- First reduction behind a 120 W, 3,000 rpm motor that aims a water cannon. The load must not be able to turn the motor back.
- Meshes with a bronze wheel of 32 teeth, module 1.5, right-hand, 14 wide, pressure angle 20°, at 34 between axes.
- Datum: the wheel's axis; places are measured from it along the motor's axis.
- The motor's shaft is 10 across and comes from the positive side; it can be cross-drilled for a 3 mm pin at 24.
- Fitted to the motor first, the part then enters the gear case through a bore of 28.
- Torque up to 0.6 N m, thrust about 0.4 kN, both ways.
- Greased, closed case; short runs, many starts. 80 a year.

To hold the load, the worm has a single start. With module 1.5 and a centre distance of 34 mm its pitch diameter is 19.9 mm and its lead 4.73 mm, which makes a lead angle of 4.3°, flat enough for greased steel on bronze to lock.

It is turned from 42CrMo4 and hardened. The flanks are then polished, because they slide on softer bronze at every turn, and the bore is ground to fit the shaft.

The thread is 22.9 mm across and passes the 28 mm bore. It is 28 mm long; the wheel's teeth reach it over 24 mm. Between root and bore 3 mm of wall remain.

Behind the thread a plain hub of 15.8 mm carries the cross pin at 24 mm, clear of the teeth. At 0.6 N m the pin is sheared by 0.6 / 0.010 = 60 N in each of two planes. It also holds the thrust in both directions, which adds 200 N there.

The model, in CadQuery:

```python
"""Motor worm."""

import math
import cadquery as cq

module, teeth, centres, helix, pressure = 1.5, 32, 34, 4.3, 20

wheel_r = module * teeth / math.cos(math.radians(helix)) / 2

# Outer radius, root radius, lead, and the groove's width at its root.
pitch_r = centres - wheel_r
outer = pitch_r + module
root = pitch_r - 1.25 * module
lead = math.pi * module / math.cos(math.radians(helix))
foot = lead / 2 - 2.5 * module * math.tan(math.radians(pressure))

MOTOR_WORM_HALF, MOTOR_PIN_AT = 14, 24

worm = (
    cq.Workplane("XZ")
    .polyline([
        (5, -MOTOR_WORM_HALF + 0.3),
        (5 + 0.3, -MOTOR_WORM_HALF),
        (outer, -MOTOR_WORM_HALF),
        (outer, MOTOR_WORM_HALF),
        (7.9, MOTOR_WORM_HALF),
        (7.9, 32 - 0.5),
        (7.9 - 0.5, 32),
        (5 + 0.3, 32),
        (5, 32 - 0.3),
    ])
    .close()
    .revolve(360, (0, 0), (0, 1))
)

# A single right-hand thread about z, over half to each side of the middle, where a groove crosses +x.
top = foot / 2 + (outer + 0.3 - root) * math.tan(math.radians(pressure))
turn = (
    cq.Workplane("XZ")
    .polyline([(root, -foot / 2), (outer + 0.3, -top), (outer + 0.3, top), (root, foot / 2)])
    .close()
    .sweep(cq.Wire.makeHelix(lead, lead, root), isFrenet=True)
)
count = math.ceil(MOTOR_WORM_HALF / lead + 0.5)
for k in range(-count, count):
    worm = worm.cut(turn.translate((0, 0, k * lead)))

# The pin's hole crosses both walls of the collar.
pin = cq.Workplane("YZ", origin=(0, 0, MOTOR_PIN_AT)).circle(3 / 2).extrude(7.9 + 0.5, both=True)

result = worm.cut(pin)
```
